Please design the turning base of a small robot arm, 50 a year. Datum: the vertical turning axis; x right, y rearward.

Below, it slides on a fixed ring, 85 mm outside and 50 inside. Inside the ring a retainer hangs from it on M3 screws at (±14, ±14), and a servo horn drives it through three M2 screws on a radius of 11, the first at +x. Nothing may stand out below.

Above stand three upright plates, 5 mm thick, with tabs 4.5 deep. Two are centred at x −31.25 and 27.55, with tabs at y −15 (8 long) and 14 (12 long) and upward M3 screws at y −3 and 31. The third is at x 0, with 8 mm tabs at y −5 and 18 and a screw at y 6.5.

Three leads, 2.6 mm each, must be held side by side at y 51. The arm tilts the plate with 1 N m.

Screw heads have to vanish into the underside and tabs 4.5 mm deep must end above the ring. Both call for 5 mm sheet. Cast sheet sold as 5 mm can be as thin as 4.1 mm, and the tabs would then rub on the ring, so I measure it and use none under 4.7 mm. I use acrylic, cut by laser, then drilled and counterbored from below on the mill.

The five counterbores are 6 mm across and 2.6 deep, so a 2.4 mm pan head lies below the sliding face. That leaves 2.4 mm of plate under each head, or 2.1 mm in the thinnest sheet I use.

The tab slots have 0.4 mm of play across the upright plates and 0.3 along them. The plate spans x −39.5 to 36.5, which keeps more than 5 mm outside the outer slots. Brass inserts in 4 mm holes take the retainer's screws, since threads cut in acrylic would strip.

At the back a tail, 24 mm wide, reaches to y 58. Two 3.5 mm holes in it take a cable tie over the leads. Its inner corners are rounded at 5 mm.

CAD program (build123d, mm):

```python
"""Upper plate."""

import math
from build123d import *

THICK = 5
M2_HOLE = 2.2
M3_HOLE = 3.2
SLOT_PLAY = 0.3
THICK_SLOT_PLAY = 0.4
INSERTS = {2.5: 3.5, 3: 4}  # the holes for brass heat-set inserts
GAP = 0.45
HORN_FACE = 17.8
HORN_SCREW_R = 11
LEAD_D = 2.6
ZIP_TIE = (2.5, 0.8)
TIE_HOLE = 3.5
LEAD_TIE_W = 4 * LEAD_D
RETAINER_SCREWS = [(i * 14, j * 14) for i in (-1, 1) for j in (-1, 1)]
UPPER_PLATE_X = (-39.5, 36.5)
UPPER_PLATE_Y, UPPER_PLATE_CORNER, PLATE_TAIL = (-38, 43), 5, (24, 58)  # its tail: wide, how far back
COUNTERBORE = (6, 2.6)  # across, deep: sinks the heads that lie over the ring and the horn
PLATE_TIE_Y = 51  # grips the three servo leads where the moving loop begins
LEAD_TIE_HOLES = [(i * (LEAD_TIE_W + ZIP_TIE[1]) / 2, 0) for i in (-1, 1)]
PLATE_TIE_HOLES = [(x, PLATE_TIE_Y) for x, _ in LEAD_TIE_HOLES]
CHEEK_TABS = ((-15, 8), (14, 12))
CHEEK_SCREWS = (-3, 31)
UPRIGHT_TABS = ((-5, 8), (18, 8))
UPRIGHT_SCREW = 6.5
CRANK_SPACER = 3
UPPER_GAP = 10.2  # between the upper arms
X_UPRIGHT = -THICK / 2  # the left face of each plate
X_UPPER_L = X_UPRIGHT - GAP - THICK
X_CRANK = X_UPPER_L - CRANK_SPACER - THICK
X_CHEEK_L = X_CRANK - HORN_FACE
X_UPPER_R = X_UPPER_L + THICK + UPPER_GAP
X_CHEEK_R = X_UPPER_R + HORN_FACE


def toward(start, length, angle):
    """The point that lies length from start, at angle."""
    return start[0] + length * math.cos(math.radians(angle)), start[1] + length * math.sin(math.radians(angle))


FLIP = Rot(180, 0, 0)
FOOT_SCREWS = [(x + THICK / 2, y) for x in (X_CHEEK_L, X_CHEEK_R) for y in CHEEK_SCREWS] + [(0, UPRIGHT_SCREW)]
HORN_SCREWS = [toward((0, 0), HORN_SCREW_R, 120 * k) for k in range(3)]


def around(*circles, mode=Mode.ADD):
    """An outline that runs anticlockwise round circles (x, y, r) on their tangents; r = 0 is a corner, r < 0 a hollow."""
    pairs = list(zip(circles, circles[1:] + circles[:1]))
    normals = [math.degrees(math.atan2(b[1] - a[1], b[0] - a[0]) - math.acos((a[2] - b[2]) / math.dist(a[:2], b[:2]))) for a, b in pairs]
    with BuildSketch(mode=Mode.PRIVATE) as shape:
        with BuildLine():
            for (a, b), before, after in zip(pairs, normals, normals[1:] + normals[:1]):
                Line(toward(a, a[2], before), toward(b, b[2], before))
                sweep = (after - before) % 360 if b[2] > 0 else -((before - after) % 360)
                if b[2]:
                    ThreePointArc(*[toward(b, b[2], before + k * sweep / 2) for k in range(3)])
        make_face()
    add(shape.sketch, mode=mode)


def holes(d, points):
    with Locations(*points):
        Circle(d / 2, mode=Mode.SUBTRACT)


def window(x, y, wide, high, angle=0, corner=0):
    with Locations(Location((x, y), angle)):
        RectangleRounded(wide, high, corner, mode=Mode.SUBTRACT) if corner else Rectangle(wide, high, mode=Mode.SUBTRACT)


(left, right), (front, back), (wide, tail), r = UPPER_PLATE_X, UPPER_PLATE_Y, PLATE_TAIL, UPPER_PLATE_CORNER
with BuildPart() as plate:
    with BuildSketch():
        around((left + r, front + r, r), (right - r, front + r, r), (right - r, back - r, r), (wide / 2 + r, back + r, -r), (wide / 2 - r, tail - r, r),
               (r - wide / 2, tail - r, r), (-wide / 2 - r, back + r, -r), (left + r, back - r, r))
        holes(M2_HOLE, HORN_SCREWS)
        holes(INSERTS[3], RETAINER_SCREWS)
        for x, tabs in (X_CHEEK_L, CHEEK_TABS), (X_CHEEK_R, CHEEK_TABS), (X_UPRIGHT, UPRIGHT_TABS):
            for y, long in tabs:
                window(x + THICK / 2, y, THICK + THICK_SLOT_PLAY, long + SLOT_PLAY)
        holes(TIE_HOLE, PLATE_TIE_HOLES)
    extrude(amount=THICK)
    with Locations(*[Pos(x, y, 0) * FLIP for x, y in FOOT_SCREWS]):
        CounterBoreHole(M3_HOLE / 2, COUNTERBORE[0] / 2, COUNTERBORE[1])

result = plate.part
```
